- Catches litter that a floor scrubber sucks up with its dirty water, before it reaches the tank's outlet and valve.
- Hangs in the tank's hatch, a slot 98 mm wide and 288 mm long with round ends. Datum: the centre of one round end, at the level of the hatch's lip.
- A foam seal lies on the lip from 53 mm radius outward. The hatch cover is 12 mm above the lip.
- The water arrives through an upright pipe, 32 mm outside and 28 mm inside. It stands 19 mm from the datum toward the hatch's outer end, and its mouth is 35 mm below the lip.
- Air comes up with the water, and must still pass when the basket is full of litter.
- Emptied daily by hand, often knocked out on a bin's edge.
- Yearly need: 3,000.

Knocking on a bin would crack a thin plastic basket, so this one is stainless steel, 0.8 mm thick. A round cup can be spun from a disc over a simple former, which suits 3,000 a year better than a set of drawing tools. The holes and slots are punched after spinning: fifty-five a basket are too many to drill, and a drill snatches in so thin a sheet. The rim's edge, the holes, the slots and the top of the tube round the pipe are then deburred, or they cut the hand that empties the basket.

The cup is 95 mm wide, with 1.5 mm of play in the slot. Its rim reaches 52 mm radius: 3 mm onto the lip, and 1 mm short of the foam. The floor lies 70 mm down, with a 34 mm hole for the pipe, whose mouth then stands 35 mm above it. Thirty-six holes of 4 mm drain the rest of the floor.

Eighteen upright slots, 4 mm wide and 20 mm long, lie from 8 to 28 mm under the rim, above the pipe's mouth and the litter that has settled. Together they open 1,380 mm², over twice the pipe's 616 mm², so a full basket doesn't throttle the air. Twelve round vents of 12 mm would open as much, but the pipe throws litter up against the hatch cover, and they would let out pieces that the floor's 4 mm holes stop.

Once the basket is lifted off the pipe, a bare 34 mm hole would let litter fall back into the pipe and the tank. So a stainless tube, 38 mm outside, 35 mm inside and 40 mm tall, stands on the floor round the hole, and holds back litter up to 40 mm deep. It is welded from below, at the hole's edge: inside the cup, the 7 mm between tube and wall is too narrow for a torch.

Toward the hatch's middle, litter could also pass over a flat rim, through the 11 mm gap under the cover. So the rim's outer edge turns up to 8 mm above the lip. That leaves 4 mm under the cover, no wider than the floor's holes. A higher edge could catch the cover's own foam seal, which begins 8.5 mm above the lip.

The model, in CadQuery:

```python
"""Debris basket."""

import math
import cadquery as cq

DIRTY_NECK = (4, 130, 895)
HATCH_X = 95
HOSE_BORE = 32
RISER_AT = (-114, DIRTY_NECK[0])
BASKET_D, BASKET_H, BASKET_T, BASKET_RIM = 95, 70, 0.8, 4.5
BASKET_EDGE = 8  # the rim turns up so far over the lip, and stays below the cover's seal
BASKET_TUBE = (38, 35, 40)  # outside, inside, height: it keeps the debris in when the basket is lifted off the riser
BASKET_SLOT = (4, 20, 18)  # width, length, and how far its middle lies under the rim
RISER = (RISER_AT[0] + HATCH_X, 0, -BASKET_H)  # where the riser passes the floor


def outline(corners):
    """A flat sketch through corners (u, v) or (u, v, radius)."""
    points = [c[:2] for c in corners]
    sketch = cq.Sketch().polygon([*points, points[0]])
    for u, v, *radius in corners:
        if radius:
            sketch = sketch.vertices(cq.selectors.NearestToPointSelector((u, v, 0))).fillet(radius[0]).reset()
    return sketch


def turned(profile):
    """A solid of revolution about z through (radius, z)."""
    return cq.Workplane("XZ").placeSketch(outline(profile)).revolve(360, (0, 0, 0), (0, 1, 0))


def basket_holes():
    """The riser and the water pass the floor."""
    grid = [(x, y) for x in range(-36, 37, 9) for y in range(-36, 37, 9) if math.hypot(x, y) < 38]
    water = [(x, y) for x, y in grid if math.hypot(x - RISER[0], y - RISER[1]) > 23]
    floor = cq.Workplane("XY", origin=(0, 0, -BASKET_H))
    riser = floor.pushPoints([RISER[:2]]).circle((HOSE_BORE + 2) / 2).extrude(2, both=True)
    return riser, floor.pushPoints(water).circle(4 / 2).extrude(2, both=True)


def basket_slots():
    """The air leaves under the rim, over the debris, through slots as narrow as the floor's holes."""
    w, length, drop = BASKET_SLOT
    slot = cq.Workplane("YZ").slot2D(length, w, 90).extrude(-4).val()
    return (
        cq.Workplane("XY", origin=(0, 0, -drop))
        .polarArray(BASKET_D / 2 + 1, 10, 360, 18)
        .eachpoint(lambda loc: slot.moved(loc))
    )


# Deburr the rim's edge, the tube's top and every hole and slot: a hand empties the basket daily
r, t = BASKET_D / 2, BASKET_T
rim, (tube_d, tube_bore, tube_h) = r + BASKET_RIM, BASKET_TUBE

basket = turned([
    (0, -BASKET_H), (r - 2, -BASKET_H, 3 + t), (r, 0, 1), (rim, 0, 1 + t), (rim, BASKET_EDGE),
    (rim - t, BASKET_EDGE), (rim - t, t, 1), (r - t, t, 1 + t), (r - 2 - t, t - BASKET_H, 3), (0, t - BASKET_H),
])

# welded on from below
tube = (
    cq.Workplane("XY", origin=(RISER[0], RISER[1], t - BASKET_H))
    .circle(tube_d / 2)
    .circle(tube_bore / 2)
    .extrude(tube_h)
)
basket = basket.union(tube).cut(basket_slots())
for hole in basket_holes():
    basket = basket.cut(hole)

result = basket
```
